- What it does: forms the soft foot at each end of a drone's skids, so that the tube never touches the ground.
- Datum: end of the skid at z = 0, z inward along it.
- Skid: 12 mm tube. A leg fitting begins at z = 167 and reaches 8.5 mm from the tube's axis. It must stay at least 8 mm above hard ground at rest.
- A 35 mm end stop closes the outer end at z = 0.
- A 3.6 mm cable tie goes round the inner end, centred at z = 93.
- Load: 28 N each at rest with the aircraft fully loaded, and several times that on landing.
- Wet grass, tarmac, sun and frost.
- 240 a year.

A foot that wears and cushions can be foam, but not any foam. It must be closed-cell, so that it doesn't soak up water and freeze, black against the sun, and firm enough to need at least 70 kPa to squeeze it by a quarter. I buy extruded polyethylene foam tube to that specification, groove it on the lathe and cut it off at 108 mm. No mould is needed.

The 38 mm outside puts the skid's axis 19 mm above the ground. The leg fitting then clears it by 10.5 mm, which leaves 2.5 mm for the foam to sink at rest before the 8 mm limit. Foam of 70 kPa at a quarter's squeeze has a stiffness of about 0.28 MPa. With 13 mm of it under the tube and 93 mm of length between the grooves, a sink of 1.43 mm carries 0.28 / 13 × 93 × 4/3 × √38 × 1.43^1.5 = 28 N. The fitting then stays about 9.1 mm up.

A 35 mm end stop is too big for this foot. Its 17.5 mm radius hangs only 1.5 mm above the ground, and three times the load at rest sinks the foam about 3 mm, so the hard stop strikes on landing. I have asked the stop's designer to make it 30 mm across, which gives it 4 mm. The foam then carries 0.28 / 13 × 93 × 4/3 × √38 × 4^1.5 = 132 N before the stop touches, 4.7 times the load at rest. The smaller stop still covers the inner 9 mm of the foam's end all round, so the sleeve needs no change. The feet mustn't be fitted with the 35 mm stop. The 11 mm bore stretches over the 12 mm tube and grips it.

Five grooves, 3 mm wide and 1 mm deep, sit 15 mm apart from the outer end. They stop at z = 76.5, so the tie at z = 93 bears on a plain band. The sleeve ends 59 mm short of the leg fitting.

The model, in CadQuery:

```python
"""Sleeve. A ribbed foam bumper; z runs inward from the skid's end."""

import cadquery as cq

LEG_D = 12
SLEEVE_BORE = LEG_D - 1
SLEEVE_D, SLEEVE_L, SLEEVE_GROOVES, SLEEVE_PITCH, SLEEVE_GROOVE_W, SLEEVE_GROOVE_DEPTH = 38, 108, 5, 15, 3, 1

sleeve = cq.Workplane("XY").circle(SLEEVE_D / 2).circle(SLEEVE_BORE / 2).extrude(SLEEVE_L)

groove = (
    cq.Workplane("XY")
    .circle(SLEEVE_D / 2 + SLEEVE_GROOVE_DEPTH)
    .circle(SLEEVE_D / 2 - SLEEVE_GROOVE_DEPTH)
    .extrude(SLEEVE_GROOVE_W / 2, both=True)
)
for k in range(SLEEVE_GROOVES):
    sleeve = sleeve.cut(groove.translate((0, 0, SLEEVE_PITCH * (k + 1))))

result = sleeve
```
